Behind the front lens of a small telescope, light from outside the view strikes the tube's wall and washes out the image. This piece must catch it, and also hold the lens from behind. The datum is the tube's front end.

- Tube: 30 mm bore, 32 mm outside.
- Lens: 31.5 mm across with a flat back, which must stand 1.5 mm ahead of the tube's end. A cell with a 31.65 mm seat surrounds it and presses it rearward.
- The lens is clear for 30 mm and focuses 230 mm behind. As much of that beam as possible should pass.
- The focusing tube comes to within 60 mm of the datum.
- It is visible through the lens, and should reflect little.
- 50,000 a year, for a cheap product.

One black ABS moulding does both jobs. Its 1.5 mm flange is clamped between the lens and the tube's end, so it sets the lens's place and needs no fastening of its own.

The body reaches 30 mm into the tube, half the free depth, and ends in a 25 mm hole. The beam has narrowed to about 24 mm there, so the hole trims stray light and not the image. The limit is at the front: a 1 mm wall inside the 30 mm bore leaves 27.8 mm, which passes a beam of about 28.5 mm. I accept that loss for a separate, simple piece.

The body tapers by 0.6° to leave the mould, and its inner end is chamfered to enter the tube. The gate is on a small flat on the flange's rim, so its mark stays clear of the cell's seat.

Black alone does not keep reflection low: smooth ABS throws back over a third of the light that grazes it at 10°. So the mould's core, which forms the bore, has a fine spark-eroded finish of about Ra 1 µm. The matt bore scatters this light instead of mirroring it, and the 0.6° taper still releases it.

CAD program (OpenSCAD, mm):

```openscad
// Glare baffle. Its origin is under the flange, which lies on the tube's end and retains the objective; its bore passes a beam of 28.5 mm.

$fn = 96;

SEAT_DRAFT = 0.6;
GLUE = 0.2;  // play of the body in the tube's bore, next to the flange; it is not glued
TUBE_D = 32;
TUBE_WALL = 1;
TUBE_BORE = TUBE_D - 2 * TUBE_WALL;
LENS_D = 31.5;
BAFFLE_L = 30;
BAFFLE_HOLE = 25;
BAFFLE_WALL = 1;
BAFFLE_FLANGE = 1.5;
BAFFLE_CHAMFER = 0.4;
BAFFLE_FILLET = 0.5;
GATE_FLAT = 0.3;  // keeps the gate's mark off the cell's seat

// How far a drafted face moves over this length.
function lean(length, angle = SEAT_DRAFT) = length * tan(angle);

// Points of an arc about c, from angle a to angle b.
function arc(c, r, a, b, steps = $fn / 4) =
    [for (i = [0:steps]) let (t = a + (b - a) * i / steps) c + r * [cos(t), sin(t)]];

rim = (TUBE_BORE - GLUE) / 2;
flange = LENS_D / 2;
floor = rim - lean(BAFFLE_L);
bore_angle = atan2(rim - floor, BAFFLE_L - BAFFLE_WALL);  // the bore's wall leans over a shorter length
fillet_centre = [
    floor - BAFFLE_WALL - BAFFLE_FILLET / tan((90 + bore_angle) / 2),
    BAFFLE_WALL - BAFFLE_L + BAFFLE_FILLET
];

// the mould's core, which forms the bore, is spark-eroded to about Ra 1 µm, so that the bore is matt
module section() {
    polygon(concat(
        [
            [BAFFLE_HOLE / 2, -BAFFLE_L],
            [floor - BAFFLE_CHAMFER, -BAFFLE_L],
            [floor, -BAFFLE_L] + BAFFLE_CHAMFER * [sin(SEAT_DRAFT), cos(SEAT_DRAFT)],
            [rim, 0],
            [flange, 0],
            [flange, BAFFLE_FLANGE],
            [rim - BAFFLE_WALL / 2, BAFFLE_FLANGE],
            [rim - BAFFLE_WALL, 0]
        ],
        arc(fillet_centre, BAFFLE_FILLET, -bore_angle, -90),
        [[BAFFLE_HOLE / 2, BAFFLE_WALL - BAFFLE_L]]
    ));
}

module gate() {
    translate([flange - GATE_FLAT, -LENS_D, -LENS_D / 2])
        cube([LENS_D, 2 * LENS_D, LENS_D]);
}

module baffle() {
    difference() {
        rotate_extrude() section();
        gate();
    }
}

baffle();
```
